A powered thumb rolls on a disc with a notch in its rim. We need the fixed piece that the notch's walls meet at each end of the roll, cushioned by a bought rubber sleeve (bore 4, outside 8, length 8 mm). One a year.

It takes the place of one of three M3 screws that hold the drive. Datum: the front face of the mounting plate. Behind that face lie 3 mm of plate and 6 mm of bearing flange, then an M3 thread 6 mm deep. The disc turns between 9 and 13 mm ahead of the face, and the gripper body sweeps past at 13 mm. The bearing's nose stands 5 mm from the screw's axis, up to about 5.5 mm ahead of the face.

The disc can push sideways with 80 N. The sleeve must stay on without glue and be replaceable.

Screw and stop can be one piece, so I turn it from hexagon bar in stainless 303, which cuts freely. The bar's own 5.5 mm flats stay as a 4 mm foot for a spanner; its corners reach 3.2 mm from the axis and pass the bearing's nose.

Behind the foot is a 3 mm shank, 14 mm long with 7 mm of thread: 9 mm through plate and flange, then 5 mm in the drive.

Ahead of the foot a 4 mm stem carries the sleeve from 4 to 12 mm, so it overlaps the disc by 3 mm. A lip of 5 mm diameter and 0.6 mm thickness holds the sleeve, which is stretched over it and can be pulled off again. The stud ends at 12.6 mm, 0.4 mm short of the gripper.

The 80 N act about 6.5 mm above the foot: 520 N mm on a 4 mm stem is 83 MPa.

The part in CadQuery (millimetres):

```python
"""Stop stud. From hexagon bar: one of the thumb actuator's three M3 screws, with a stem and a lip for the rubber sleeve."""

import math

import cadquery as cq

LEAD_IN = 0.3
STUD_SHANK_L = 14
STUD_AF = 5.5
STUD_FOOT = 4
STUD_LIP = (5, 0.6)
SLEEVE_BORE = 4
SLEEVE_L = 8


def turned(*profile):
    """Revolves (radius, z) corners about Z."""
    return cq.Workplane("XZ").polyline(profile).close().revolve(360, (0, 0), (0, 1))


def hexagon(across, z, high):
    return cq.Workplane("XY", origin=(0, 0, z)).polygon(6, across / math.cos(math.pi / 6)).extrude(high)


STUD_NECK = STUD_FOOT + SLEEVE_L
STUD_END = STUD_NECK + STUD_LIP[1]
STUD_PROFILE = [(0, -STUD_SHANK_L), (1.5 - LEAD_IN, -STUD_SHANK_L), (1.5, LEAD_IN - STUD_SHANK_L), (1.5, 0), (SLEEVE_BORE / 2, 0), (SLEEVE_BORE / 2, STUD_NECK), (STUD_LIP[0] / 2, STUD_NECK),
                (STUD_LIP[0] / 2, STUD_END - LEAD_IN), (STUD_LIP[0] / 2 - LEAD_IN, STUD_END), (0, STUD_END)]

stud = hexagon(STUD_AF, 0, STUD_FOOT).union(turned(*STUD_PROFILE))

result = stud
```
